A servo's angle sensor must follow the output gear without any lost motion, through a small coupling inside that gear. Measured down from the roof of the gear's round recess, 6.0 mm across and 2.9 deep, the sensor's 2.3 mm acetal shaft ends at 1.4 and has two flats 1.6 apart that run down to 3.1, where a fixed tower begins; a 1.2 mm radial pin, its axis at 0.3, pokes into the recess to 2.2 mm from the centre. The coupling must carry 4 mN m without play through 90 degrees each way, let the shaft enter blind and slide by 0.1 mm in use, and last in greasy dust, at 50,000 a year.

Zero play on a shaft that also slides asks for a light spring grip, so the coupling is moulded in acetal, which is springy. The shaft is acetal too, and that pair wears when dry, so the jaws get a dab of silicone grease.

- Disc: 6.06 mm across and 1.1 mm thick, pressed 0.06 into the recess, with a tapered top edge to start it. A 1.18 mm notch grips the 1.2 mm pin, so the disc can't creep round.
- Jaws: two, 1.7 mm long, 2.2 wide and 0.8 thick, hang from the disc. Their pads stand 1.52 mm apart on flats of 1.6. I estimate 6 N each when new, to be tested, at 34 MPa in the jaw's root or half of acetal's yield. Acetal under steady strain loses about half its force in some 1000 hours, which leaves 3 N each. On flats 1.65 mm wide that still holds 2 x 3 x 0.83 = 5 mN m before an edge lifts, more than the 4 needed. Pads 1.56 mm apart would start at 3 N each, and later hold only 2.5 mN m.
- Tips: flared, to find the shaft. They end 0.3 mm above the tower.

A window between the jaws lets the mould form their inner faces without a slide. A small flat on the disc's rim takes the gate.

The model, in CadQuery:

```python
"""Drive coupling. z = 0 is the disc's underside, from which the jaws hang."""

import cadquery as cq

LAP_PLAY = 0.1
LEAD_IN = 0.3
RECESS_D = 6
STOP_PIN_D = 1.2
STOP_PIN_L = 4
STOP_PIN_REACH = 6.2
INSERT_T, INSERT_PRESS, KEY_PRESS, GATE_FLAT = 1.1, 0.06, 0.02, 0.25
JAW_L, JAW_T, JAW_W, JAW_PINCH, JAW_PAD_H, JAW_RELIEF = 1.7, 0.8, 2.2, 0.08, 0.15, 0.1  # the pinch allows for acetal's loss of half its force
POT_FLATS = 1.6


def half_section(points):
    """Half of a turned piece's section, from (diameter, height) points."""
    return cq.Workplane("XZ").polyline([(d / 2, z) for d, z in points]).close()


outer, pad, root = RECESS_D + INSERT_PRESS, (POT_FLATS - JAW_PINCH) / 2, (POT_FLATS + JAW_RELIEF) / 2
coupling = half_section(
    [(0, 0), (outer, 0), (outer, INSERT_T - LEAD_IN), (outer - LEAD_IN, INSERT_T), (0, INSERT_T)]
).revolve(360, (0, 0), (0, 1))

# Window between the jaws, a notch that keys the disc on the stop pin's inner end, and a flat for the gate
window = cq.Workplane("XY").rect(2 * root, JAW_W).extrude(INSERT_T)
notch = (
    cq.Workplane("XY")
    .box(RECESS_D, STOP_PIN_D - KEY_PRESS, INSERT_T, centered=(False, True, False))
    .translate((STOP_PIN_L - STOP_PIN_REACH + LAP_PLAY - RECESS_D, 0, 0))
)
flat = (
    cq.Workplane("XY")
    .box(RECESS_D, RECESS_D, INSERT_T, centered=(False, True, False))
    .translate((RECESS_D / 2 - GATE_FLAT, 0, 0))
)
coupling = coupling.cut(window).cut(notch).cut(flat)

# Jaws: they touch the flats only by a pad behind their flared tips
jaw = (
    cq.Workplane("XZ")
    .polyline([
        (root, 0),
        (pad, LEAD_IN + JAW_PAD_H - JAW_L),
        (pad, LEAD_IN - JAW_L),
        (pad + LEAD_IN / 2, -JAW_L),
        (root + JAW_T, -JAW_L),
        (root + JAW_T, 0),
    ])
    .close()
    .extrude(JAW_W / 2, both=True)
)

result = coupling.union(jaw).union(jaw.mirror("YZ"))
```
